- A robot's turret needs a hard stop. This part turns with it and strikes a slider in the fixed base.
- Datum: the turret's axis, the underside of its reducer's flange, and the rear centreline.
- Fixing points: four 13.5 mm clearance holes through that flange, which is 30 mm thick, at radius 152.5 mm, ±11.25° and ±33.75° from the centreline, open from below. The M12 threads are in the turret above them.
- Room: radius 140 to 168 mm; the base's top lies 52 mm below the flange.
- Slider: its nose spans radius 130 to 162 mm and 4° to each side, and its top is 33 mm below the flange. It is halted 11° either way from the front.
- The turret must stop at 182° either way.
- Load: 45 kN along the circle, from the drive's peak torque of 6750 N m.
- 400 a year.

At 182° the part's middle is 2° past the front and the slider's is 11° past. The 9° between them, less the nose's 4°, leaves a tooth of 5° to each side.

The tooth ends 49 mm below the flange. It overlaps the nose by 16 mm and clears the base by 3. It grows from a curved bar 15 mm thick, between radius 141 and 165 mm, which stays inside the room.

The force acts 26 mm below the tooth's root, where the section without corner radii is 24 × 26.7 mm. Bending stress is 45,000 × 26 × 6 / (24 × 26.7²) = 410 N/mm². That calls for heat-treated 42CrMo4. In sharp corners between tooth and bar the stress would peak well above this, and a crack could start. So both corners have a radius of 5 mm. Where it begins, 21 mm from the force, the bending stress is 45,000 × 21 × 6 / (24 × 26.7²) = 331 N/mm². The radius raises that about 1.6 times, to 530, and the steel in this thickness yields at 650 or more. The screw heads stand 7.6 mm from the tooth, which leaves 2.6 mm beside the radius.

The 45 kN is the drive's push alone. A run into the stop at full speed strikes harder: the payload by itself, 80 kg at 2.05 m and 170° a second, brings 1.5 kJ. Whether the tooth holds then is open, and needs a trial at full load and speed before release.

The bar reaches 39° to each side, which leaves 7 mm beyond the outer holes. Four M12 screws share the shear: 45,000 / (4 × 84) = 134 N/mm².

It is milled from flat bar with the tooth up, then faced from the back. Bar and tooth are one piece, so the only joint that takes the blow is the screwed one at the flange.

The part in CadQuery (millimetres):

```python
"""Stop dog, tooth down. z = 0 is the base's underside, 190 below the reducer's flange, and +x points to the turret's rear."""

import math
import cadquery as cq

CLEAR = {3: 3.4, 4: 4.5, 5: 5.5, 6: 6.6, 8: 9, 10: 11, 12: 13.5, 16: 17.5, 20: 22}                   # ISO 273 medium


def polar(r, angle, centre=(0, 0)):
    return centre[0] + r * math.cos(math.radians(angle)), centre[1] + r * math.sin(math.radians(angle))


def ring(r, count, start=0, centre=(0, 0)):
    return [polar(r, start + 360 * k / count, centre) for k in range(count)]


BASE_SEAT = 148
SKIRT_Z = 141

S_FLANGE = 30
S_FACE = 72
S_CASE_BOLTS = (12, ring(152.5, 16, 11.25))     # size, places
S_SEAT = BASE_SEAT + S_FACE
DOG_R = (141, 165)
DOG_T = 15
DOG_HALF = 39
TOOTH_HALF = 5
TOOTH_ROOT_R = 5        # in both corners between tooth and bar, where a crack would start
DOG_TOP = S_SEAT - S_FLANGE
DOG_HOLES = [(x, y) for x, y in S_CASE_BOLTS[1] if x > polar(DOG_R[0], DOG_HALF)[0]]


def sector(radii, half, start, end):
    """A piece of a ring round z, half degrees to each side of +x."""
    inner, outer = radii
    return (
        cq.Workplane("XY", origin=(0, 0, start))
        .moveTo(*polar(inner, -half))
        .lineTo(*polar(outer, -half))
        .threePointArc((outer, 0), polar(outer, half))
        .lineTo(*polar(inner, half))
        .threePointArc((inner, 0), polar(inner, -half))
        .close()
        .extrude(end - start)
    )


dog = sector(DOG_R, DOG_HALF, DOG_TOP - DOG_T, DOG_TOP).union(sector(DOG_R, TOOTH_HALF, SKIRT_Z, DOG_TOP - DOG_T))
dog = (
    dog.edges()
    .filter(lambda e: e.geomType() == "LINE" and abs(e.Center().z - (DOG_TOP - DOG_T)) < 1e-4 and e.Center().x > DOG_R[0])
    .fillet(TOOTH_ROOT_R)
)

holes = (
    cq.Workplane("XY", origin=(0, 0, DOG_TOP - DOG_T))
    .pushPoints(DOG_HOLES)
    .circle(CLEAR[S_CASE_BOLTS[0]] / 2)
    .extrude(DOG_T + 1)
)

result = dog.cut(holes)
```
